Inside an outdoor battery cabinet, this part closes the solar charge controller, keeps fingers off circuits at up to 150 V and must itself be earthed; 300 are needed a year. From the middle of the controller's mounting face (x across, y up, z outward), four earthed M3 pillars end at z 69.6, x ±106, y ±71, above a heat sink 230 wide, 156 high and 27 deep, whose flues open at top and bottom up to z 22. The board, its top at z 34.6, and an arched block under it run out downward from y -79 to y -120, and the terminals there must stay within reach: three blocks side by side on the board, from x -111 to x 111 and from y -83 to y -120, with their tops at z 62.6, 58.6 and 68.6. A status panel, 94 x 40 mm, is glued on from behind at x 0, y -36, and shows a face 82 x 28 mm, raised 1.5 mm; screws and an earth nut beside the sink leave 120 mm to each side of the middle.

The cover must shut in the electronics but leave the terminals and flues free. At 300 a year it needs no tool: it is laser-cut from 1.5 mm DC01, folded into a pan of 234 x 163 mm and powder coated, with bare seats on the pillars, which earth it.

Its walls are 46 mm deep. From the outer face at z 71.1 they end at z 25.1, which laps the sink by 1.9 mm and stays 3.1 mm clear of the flues. The inside is 231 mm wide, so 0.5 mm remains on each side of the sink.

The lower wall stops after 8 mm, at z 63.1. Board and block pass under it, and the short lip still stiffens the edge. The terminals stand 1.5 mm outside this wall and fill the opening below the lip, but for gaps under 6 mm, too narrow for a finger. The window, 84 x 30 mm, leaves 1 mm round the status panel's face and 5 mm of lap for the glue; the sheet's thickness brings that face flush. Four 3.4 mm holes pass the M3 screws.

The part in FreeCAD (millimetres):

```python
"""Controller cover. z = 0 is its outer face, 71.1 out from the controller's mounting face; x and y are the controller's."""

import FreeCAD as App
import Part
from FreeCAD import Vector

THIN = 1.5
CORNER_GAP = 0.2  # between flanges that meet
CONTROLLER = (234, 163, 71)
CONTROLLER_POSTS = [(x, y) for x in (-106, 106) for y in (-71, 71)]
STATUS_AT = (0, -36)
X, Z = Vector(1, 0, 0), Vector(0, 0, 1)
SIDES = (-1, 1)


def block(x0, x1, y0, y1, z0, z1):
    return Part.makeBox(x1 - x0, y1 - y0, z1 - z0, Vector(x0, y0, z0))


def rounded_block(w, length, z0, z1, r):
    """A block along y, with its two long bottom edges rounded."""
    body = block(-w / 2, w / 2, -length / 2, length / 2, z0, z1)
    edges = [e for e in body.Edges if abs(e.CenterOfMass.z - z0) < 0.01 and abs(e.CenterOfMass.x) > 1]
    return body.makeFillet(r, edges)


def folded(w, length, deep, t):
    """A sheet t thick along y, with a flange folded up on each side. Its bends have an inside radius of t."""
    outside = rounded_block(w, length, 0, deep, 2 * t)
    inside = rounded_block(w - 2 * t, length, t, deep, t)
    return outside.cut(inside)


def pan(w, h, deep, t):
    """A sheet on z = 0 with four flanges folded up, relieved at the corners."""
    across = folded(w, h - 4 * t, deep, t)
    along = folded(h, w - 4 * t, deep, t).rotated(Vector(0, 0, 0), Z, 90)
    flanges = []
    for s in SIDES:
        x, y = s * (w - t) / 2, s * (h - t) / 2
        half_w, half_h = w / 2 - t - CORNER_GAP, h / 2 - t - CORNER_GAP
        flanges.append(block(x - t / 2, x + t / 2, -half_h, half_h, 2 * t, deep))
        flanges.append(block(-half_w, half_w, y - t / 2, y + t / 2, 2 * t, deep))
    return across.multiFuse([along] + flanges).removeSplitter()


(w, h, _), deep = CONTROLLER, 46
part = pan(w, h, deep, THIN).rotated(Vector(0, 0, 0), X, 180)
part = part.cut(block(THIN - w / 2, w / 2 - THIN, -h, THIN - h / 2, -deep, -8))  # the board and the block under it pass here

x, y = STATUS_AT
window = block(x - 42, x + 42, y - 15, y + 15, -THIN, 0)
window = window.makeFillet(3, [e for e in window.Edges if e.BoundBox.ZLength > THIN / 2])
part = part.cut(window)

for x, y in CONTROLLER_POSTS:
    part = part.cut(Part.makeCylinder(3.4 / 2, THIN, Vector(x, y, -THIN)))

result = part
Part.show(result)
```
